Design the insulator between a flat 230 V heating winding and the earthed metal web that presses on it. Two per heater, one on each face, so 40,000 a year.

Datum: the winding card's centreline, heights from the foot of the metal body. The winding is 39.4 wide and runs from 21.3 to 127.7. The web is 56 wide and runs from 20 to 136. The wire reaches about 350 °C and 125 W crosses each sheet. The test voltage is 1.5 kV, with at least 4 mm of creepage round every edge.

Two 2 mm rivets, 23.9 to one side of the centreline at heights 7 and 13, hold the sheet over a contact tag. The tag's inner part, 14 to 20 from the centreline and 4 to 16 high, must stay bare for welding. On the other side, nothing below 16. Stay within 56 wide; thickness may be up to 0.8.

At 350 °C and under pressure, mica is the plain choice, and a flat outline with two holes is one stroke of a blanking die.

Thickness trades insulation against heat. The flux is 125/(0.0394 x 0.106) = 30 kW/m², so 0.5 mm at 0.5 W/mK costs about 30 K; 0.8 mm would cost 48 K. I take 0.5, with the 1.5 kV test to confirm it.

The sheet is 55 wide and reaches from 16 to 133. That leaves 7.8 mm beyond the outer strands and 5.3 mm above the winding, both over the 4 mm asked.

Below 16 only an ear 7.2 wide goes down, on the riveted side. It starts 20.3 from the centreline, so the weld area stays open. The holes are 2.2 for the 2 mm rivets, with 2.5 mm of mica beside them. Corners are rounded to 1 mm, since sharp mica corners flake.

The model, in OpenSCAD:

```openscad
// Mica sheet.

$fn = 96;

SHEET_T = 0.5;
TURNS = 28;
COIL_PITCH = 1.4;
MICA_W = 55;
CARD_LOW = 0.5;
MICA_TOP = 133;
COIL_W = (TURNS + 1) * COIL_PITCH;
TAG_H = 12;
TAG_LOW = 4;
SHEET_LOW = TAG_LOW + TAG_H;
RIVET_D = 2;
RIVETS = [for (up = [7, 13]) [(COIL_W + MICA_W) / 4, up]];
CORNER_R = 1;
eps = 0.01;

module outline() {
    translate([-MICA_W / 2, SHEET_LOW])
        square([MICA_W, MICA_TOP - SHEET_LOW]);
    translate([COIL_W / 2, CARD_LOW])  // this ear is riveted over the tag
        square([(MICA_W - COIL_W) / 2, SHEET_LOW]);
}

// Rounds the outer corners and the inner one
module rounded(r) {
    offset(r = r) offset(delta = -r)
        offset(r = -r) offset(delta = r)
            children();
}

difference() {
    linear_extrude(height = SHEET_T)
        rounded(CORNER_R) outline();
    for (p = RIVETS)
        translate([p[0], p[1], -eps])
            cylinder(r = RIVET_D / 2 + 0.1, h = SHEET_T + 2 * eps);
}
```
